One side wall of a robot arm's turret holds the drive that works the elbow. Please design that wall.

Datum: the drive's output axis; x forward, y up.
- Drive: an 85 x 42 mm case passes through the wall, from x -64 to 21. Its flange lies on the outside and is held by two M8 screws at x -21.5, y ±32. At assembly the drive must shift by half a millimetre until its shaft has found a bearing in the arm.
- Two 9.5 mm cross plates meet the inner face, centred on x -138 and 15. Each has two tabs, 15 mm wide, at y -44 and -83, and a captive M8 nut at y -63.5.
- The turret's base plate lies at y -98.5.
- A 15 mm cable plug passes at x -10, y -83.5.

The drive reacts with up to 35 N m. Outdoor use. Quantity: 60 a year.

The wall takes 35 N m from the drive to the base. Over screws 64 mm apart that is about 550 N at each, which is little for a plate. I choose 9.53 mm 6061 because the M8 threads for the drive can then be cut straight into it, with more than one diameter of engagement.

The window is 86.2 x 43.2 mm, so the case has 0.6 mm all round. The drive can float until its shaft has found the arm's bearing, and only then are the screws tightened.

Four slots, 0.25 mm larger than the cross plates' tabs, locate the wall and carry the shear. An 8.4 mm hole between each pair takes the screw that pulls the joint shut. That needs no welding, which would warp the plate. The lower edge stands on the base plate. A 16 mm hole passes the plug and holds a grommet. The 10 x 30 mm slot at x -122, y 8 is a spare way for a cable; none runs there now.

Everything is laser-cut in one outline; only the two threads are added before anodising.

CAD program (CadQuery, mm):

```python
"""Elbow cheek."""

import cadquery as cq

PLATE = 9.53
CLOSE_8 = 8.4  # ISO 273 fine
SIDES = (-1, 1)  # below and above the output axis
SIDE_PORT = (45, 15)
PLUG = (15, 34)
SHOULDER_AHEAD, SHOULDER_ABOVE = 55, 108  # the output axis: ahead of the turret's turn axis, above the underside of the base plate
CHEEK_X, CHEEK_TOP, CHEEK_BOTTOM = (-150, 30), 45, PLATE - SHOULDER_ABOVE
CROSS_PLATE_X = (-138, 15)
CROSS_TABS = (-44, -83)
CROSS_SCREW = -63.5
TAB, TAB_PLAY = 15, 0.25
COLLAR_SCREW_Y = 32
CASE_X, CASE_WIDTH, CASE_MIDDLE = (-64, 21), 42, -21.5


def panel(center, width, height, radius):
    """A plate-thick block with rounded upright edges."""
    return cq.Workplane("XY").center(*center).rect(width, height).extrude(PLATE).edges("|Z").fillet(radius)


def drill(diameter, points):
    return cq.Workplane("XY").pushPoints(points).circle(diameter / 2).extrude(PLATE)


COLLAR_SCREWS = [(CASE_MIDDLE, side * COLLAR_SCREW_Y) for side in SIDES]
CHEEK_CABLE, CHEEK_LEAD = (-122, 8), (SIDE_PORT[0] - SHOULDER_AHEAD, CHEEK_BOTTOM + SIDE_PORT[1])

(rear, front), top = CHEEK_X, CHEEK_TOP

# x, y and rounding radius of each corner
corners = [
    (rear, CHEEK_BOTTOM, 3),
    (front, CHEEK_BOTTOM, 3),
    (front, -34, 12),
    (front + 14, -14, 30),
    (front + 10, top, 40),
    (rear, top - 6, 24),
]
plate = cq.Workplane("XY").polyline([(x, y) for x, y, _ in corners]).close().extrude(PLATE)
for x, y, radius in corners:
    plate = plate.edges(cq.selectors.NearestToPointSelector((x, y, PLATE / 2))).fillet(radius)

play = 0.6  # the elbow's drive floats until its stub has found the upper arm's bush
case_window = panel((sum(CASE_X) / 2, 0), CASE_X[1] - CASE_X[0] + 2 * play, CASE_WIDTH + 2 * play, 1.5)

mortises = (
    cq.Workplane("XY")
    .pushPoints([(x, y) for x in CROSS_PLATE_X for y in CROSS_TABS])
    .rect(PLATE + TAB_PLAY, TAB + TAB_PLAY)
    .extrude(PLATE)
)

result = (
    plate.cut(case_window)
    .cut(mortises)
    .cut(panel(CHEEK_CABLE, 10, 30, 2))
    .cut(drill(CLOSE_8, [(x, CROSS_SCREW) for x in CROSS_PLATE_X]))
    .cut(drill(8, COLLAR_SCREWS))
    .cut(drill(PLUG[0] + 1, [CHEEK_LEAD]))
)
```
